A magnetic seal runs round the door of a -30 °C freezer. This part is its horizontal strip, used at the top and the bottom.

- The seal's centreline is a rectangle 700 mm wide and 1,521 mm high. The strips meet in welded corners.
- It must push by hand into a retainer on the door and hold there. The retainer's mouth is 4.6 mm wide between lips 1.2 mm deep; behind them is a space 8.8 mm wide, ending 5.4 mm below the door's face.
- With the door shut, the door's face is 12 mm from the cabinet's steel front.
- It carries a magnet strip of 10 x 3 mm that pulls with 9 N per metre.
- The cold bows the door's edges outward by an estimated 3.5 mm. The seal must follow 4.5 mm without letting go of the steel.
- Room air is at 30 °C, and the seal is wiped with 70% ethanol.
- Quantity: 6,000 a year.

With only 9 N per metre to hold it on the steel, the strip has to stretch very easily. It is a soft TPE extrusion with one hollow section throughout, cut at 45° at both ends for the corner welds. It measures 700 mm on its centreline.

Between base and magnet is a bellows with walls of about 0.5 mm and folds 7.4 mm deep. Each sloping wall is √(7.4² + 3.3²) = 8.1 mm long. Following 4.5 mm opens the bellows from 6.7 to 11.2 mm, well short of pulling two such walls straight.

Unloaded, the strip stands 12.5 mm above the door's face, so it is squeezed 0.5 mm when the door shuts. The magnet's pocket is 10.4 x 3.1 mm, which lets the strip slide in. Only 0.8 mm of TPE separates magnet and steel.

The dart is 6 mm wide and catches 0.7 mm behind each lip. It is hollow, so it can squeeze through the 4.6 mm mouth.

CAD program (FreeCAD, mm):

```python
"""Gasket cross, lying along z. The door's face is at y = -12, and the cabinet's steel front at y = 0."""

import FreeCAD as App
import Part
from FreeCAD import Vector

SEAL_HALF = 350
SEAL_SIDE = [(0.8, -16.8), (3, -13.9), (3, -13.2), (2.1, -13.2), (2.1, -12), (10, -12), (10, -11.2), (3.5, -11.2),
             (10.9, -7.9), (10.9, -7.3), (3.5, -4), (6, -4), (6, 0.5)]  # unsqueezed; deep folds with walls of 0.5 follow the cold door's bow
SEAL_ROOMS = [[(0.4, -15.8), (1.2, -14.2), (1.2, -12)], [(2.3, -11.2), (10.3, -7.6), (2.5, -4.1)], [(5.2, -3.4), (5.2, -0.3)]]  # dart, bellows, magnet


def mirrored(half):
    return half + [(-u, v) for u, v in reversed(half)]


def prism(points, start, travel):
    face = Part.Face(Part.makePolygon(points + points[:1]))
    return face.translated(start).extrude(travel)


section = mirrored(SEAL_SIDE)
rooms = SEAL_ROOMS
length = 2 * SEAL_HALF

start, travel = Vector(0, 0, -length), Vector(0, 0, 2 * length)
strip = prism([Vector(x, y, 0) for x, y in section], start, travel)
for room in rooms:
    strip = strip.cut(prism([Vector(x, y, 0) for x, y in mirrored(room)], start, travel))
mitres = [(-20, 20 - length / 2), (20, -20 - length / 2), (20, length / 2 + 20), (-20, length / 2 - 20)]
strip = strip.common(prism([Vector(x, 0, z) for x, z in mitres], Vector(0, -20, 0), Vector(0, 40, 0)))

result = strip.removeSplitter()
Part.show(result)
```
